A small geared motor rolls the camera of a sewer crawler by walking this pinion round a fixed wheel. The wheel has 106 teeth of module 0.4, a pressure angle of 20°, a profile shift of -0.3 and a face of 3.5 mm, and slips on its seat at 1.2 N m; its axis is 24 mm from the motor's. The motor shaft is 3 mm across with a flat 1 mm from its centre, the flat's edges rounded to 0.8 mm, and about 7.6 turns of it must make one turn of the camera. Both gears run dry inside a gas-filled housing at under 50 rpm, 150 sets a year.

Centre distance and ratio settle the count: 24 mm at module 0.4 makes 120 teeth together, so the pinion has 14, and 106 / 14 = 7.57.

With 14 teeth a standard profile would be undercut at the root. A shift of +0.3 avoids that, matches the wheel's -0.3 and keeps the distance at 24 mm. It also lifts the root circle to 4.84 mm, which leaves 0.9 mm of metal over the bore.

At the slip limit a tooth carries 1.2 / 0.0212 = 57 N. Over the 3.5 mm face that is 57 / (3.5 x 0.4 x 0.28) = 145 MPa, with no credit for the shift. Brass bears this, and at so few turns it can run without oil.

The bore is 0.04 mm wider than the shaft and copies its flat, which takes the torque, and the rounded edges beside it. Glue in the gap keeps the pinion from creeping along the shaft. The blank is turned, the flatted bore milled and the teeth hobbed.

CAD program (build123d, mm):

```python
"""Rotate pinion."""

import math
from build123d import *

SLIP = 0.04
FINE_WIDE = 3.5
ROTATE_MODULE, ROTATE_TEETH, ROTATE_SHIFT, ROTATE_BACKLASH = 0.4, (14, 106), 0.3, 0.05
PLANES = {"X": Plane.YZ, "Y": Plane.XZ, "Z": Plane.XY}
WAYS = {"X": Vector(1, 0, 0), "Y": Vector(0, 1, 0), "Z": Vector(0, 0, 1)}


def polar(r, angle, about=(0, 0)):
    return (about[0] + r * math.cos(math.radians(angle)), about[1] + r * math.sin(math.radians(angle)))


def path(corners, closed=True):
    """Lines through (u, v); a third number rounds that corner, or chamfers it if negative."""
    points, runs = [Vector(*c[:2]) for c in corners], []
    for k, (c, p) in enumerate(zip(corners, points)):
        if len(c) < 3:
            runs.append((p, None, p))
            continue
        a, b = (points[k - 1] - p).normalized(), (points[(k + 1) % len(points)] - p).normalized()
        half = math.radians(a.get_angle(b)) / 2
        back = c[2] / math.tan(half) if c[2] > 0 else -c[2]
        runs.append((p + a * back, p + (a + b).normalized() * (c[2] / math.sin(half) - c[2]) if c[2] > 0 else None, p + b * back))
    edges = []
    for k, (start, middle, end) in enumerate(runs):
        if (end - start).length > 1e-6:
            edges.append(Edge.make_line(start, end) if middle is None else Edge.make_three_point_arc(start, middle, end))
        if (closed or k + 1 < len(runs)) and ((following := runs[(k + 1) % len(runs)][0]) - end).length > 1e-6:
            edges.append(Edge.make_line(end, following))
    return Wire(edges)


def outline(*corners):
    turning = sum(a[0] * b[1] - a[1] * b[0] for a, b in zip(corners, corners[1:] + corners[:1]))
    return Sketch() + Face(path(corners if turning > 0 else corners[::-1]))


def rect(u0, u1, v0, v1, r=0):
    return outline(*[(u, v, r) if r else (u, v) for u, v in ((u0, v0), (u1, v0), (u1, v1), (u0, v1))])


def discs(d, *centres):
    with BuildSketch(mode=Mode.PRIVATE) as sketch:
        with Locations(*(centres or [(0, 0)])):
            Circle(d / 2)
    return sketch.sketch


def rounded(sketch, radius, where=lambda v: True):
    face = sketch.face()
    return Sketch() + face.fillet_2d(radius, [v for v in face.vertices() if where(v)])


def d_shape(d, flat):
    """A round with one flat, so far from the centre."""
    return rounded(discs(d) - rect(flat, d, -d, d), 0.1 * d + 0.5, lambda v: v.X > 0)


def teeth(module, count, backlash, shift=0):
    """Involute teeth of 20 degrees, the first one on +x."""
    edges = []
    flank = tooth_flank(module, count, backlash, shift)
    for k in range(count):
        turn = 360 * k / count
        up, down = [polar(r, turn - a) for r, a in flank], [polar(r, turn + a) for r, a in flank[::-1]]
        edges += [Edge.make_three_point_arc(*up), Edge.make_line(up[-1], down[0]), Edge.make_three_point_arc(*down)]
        edges.append(Edge.make_line(down[-1], polar(flank[0][0], turn + 360 / count - flank[0][1])))
    return Sketch() + Face(Wire(edges))


def tooth_flank(module, count, backlash, shift=0):
    """Radius and half angle of a tooth at its root, middle and tip."""
    pitch = module * count / 2
    base = pitch * math.cos(math.radians(20))
    involute = lambda r: math.tan(t := math.acos(min(base / r, 1))) - t
    thick = module * (math.pi / 2 + 2 * shift * math.tan(math.radians(20))) - backlash
    half = lambda r: math.degrees(thick / (2 * pitch) + involute(pitch) - involute(r))
    return [(r, half(r)) for r in (pitch + (shift + height) * module for height in (-1.25, 0, 1))]


def pad(sketch, axis, a, b, edge=0, ends=(0, 1), mode=Mode.ADD):
    """Extrudes a sketch from a to b along an axis; edge chamfers the rim of its low (0) and high (1) end."""
    faces = (Pos(WAYS[axis] * min(a, b)) * (PLANES[axis] * sketch)).faces()
    solids = [Solid.extrude(face, WAYS[axis] * abs(b - a)) for face in faces]
    if edge:
        rims = lambda solid: [e for k in ends for e in solid.faces().sort_by(getattr(Axis, axis))[-k].outer_wire().edges()]
        solids = [solid.chamfer(edge, None, rims(solid)) for solid in solids]
    add(solids, mode=mode)


def fine_gear(bore, *toothing):
    with BuildPart() as gear:
        pad(teeth(*toothing) - bore, "Z", 0, FINE_WIDE)
    return gear.part


PINION_BORE = d_shape(3 + SLIP, 1 + SLIP / 2)

result = fine_gear(PINION_BORE, ROTATE_MODULE, ROTATE_TEETH[0], ROTATE_BACKLASH, ROTATE_SHIFT)
```
